Please design the ear of a toy robot: a finned, cone-like ornament in the style of a 1960s aerial, one on each side of the head. It does nothing but look right and stay on.

Take the ear's axis and the head's side face as datum. The head is moulded in ABS with a wall of 1.6 mm. It has a round hole of 19.1 mm on that axis, and a round pad of 27 mm about it. The pad is slightly conical, as draft for the head's mould: its rim lies 0.24 mm further in than the hole's edge. The ear may stand out 18 mm at most, so that it stays inside the arms. Nothing behind the wall is in its way for 5 mm.

The whole toy, about 0.5 kg, may fall 0.7 m and land on it, and children will pull at it. Indoor use. We need 100,000 a year.

A fall can land on this piece, so it is ABS, which is tough and also cements to the ABS head. It is injection moulded, parted under the flange.

A 19 mm spigot, 2 mm long, centres it in the 19.1 mm hole. The 27 mm flange covers the pad and gives the cement its area, so that no clip or screw is needed. Its underside slopes with the pad, so that its rim reaches 0.24 mm further toward the head than its root at the spigot. A flat underside would touch the conical pad only at the hole's edge, and the gap would grow to 0.24 mm at the rim, too wide for a thin solvent cement. Being round, the ear fits either side.

The body is a cone that ends in a 9.2 mm tip, 12.6 mm out, well inside the 18 mm allowed. Eight radial ribs, 1.4 mm thick, give the aerial look and brace the cone against a blow on the tip.

A solid cone would sink at the surface as it cools. It is therefore hollow from the head side, which leaves about 2 mm in the cone and 1.6 mm at the tip. The core and the ribs both draw along the axis, so the tool needs no slides.

The part in FreeCAD (millimetres):

```python
"""Ear."""

import FreeCAD as App
import Part
from FreeCAD import Vector

EAR_D = 27
EAR_L = 12.6
EAR_SPIGOT = 19

ORIGIN = Vector(0, 0, 0)
Z_AXIS = Vector(0, 0, 1)


def outline(points, y=0):
    """A polygonal face in the XZ plane, moved to y."""
    corners = [Vector(x, y, z) for x, z in points]
    return Part.Face(Part.makePolygon(corners + corners[:1]))


flange_t, tip_r, cone_l = 1.4, 4.6, 9.6
pad_fall = 0.24  # the flange's underside follows the head's conical pad
profile = outline([
    (0, EAR_L), (tip_r - 0.1, EAR_L), (tip_r, cone_l), (tip_r + 1, cone_l),
    (EAR_D / 2 - 2.4, flange_t), (EAR_D / 2 - 0.1, flange_t), (EAR_D / 2, -pad_fall),
    (EAR_SPIGOT / 2, 0), (EAR_SPIGOT / 2, -2), (EAR_SPIGOT / 2 - 1.4, -2),
    (EAR_SPIGOT / 2 - 1.5, 2.6), (tip_r - 1.4, cone_l - 0.6),
    (tip_r - 1.6, EAR_L - 1.6), (0, EAR_L - 1.6),
])
ear = profile.revolve(ORIGIN, Z_AXIS, 360)
tip_edges = [e for e in ear.Edges
             if isinstance(e.Curve, Part.Circle) and abs(e.CenterOfMass.z - EAR_L) < 0.01]
ear = ear.makeFillet(0.6, tip_edges)

rib = outline([
    (EAR_D / 2 - 3, flange_t), (EAR_D / 2 - 1.2, flange_t),
    (tip_r + 1.9, cone_l - 0.1), (tip_r + 0.5, cone_l - 0.1),
], -0.7).extrude(Vector(0, 1.4, 0))
ribs = [rib.rotated(ORIGIN, Z_AXIS, 45 * k) for k in range(8)]

result = ear.multiFuse(ribs).removeSplitter()
Part.show(result)
```
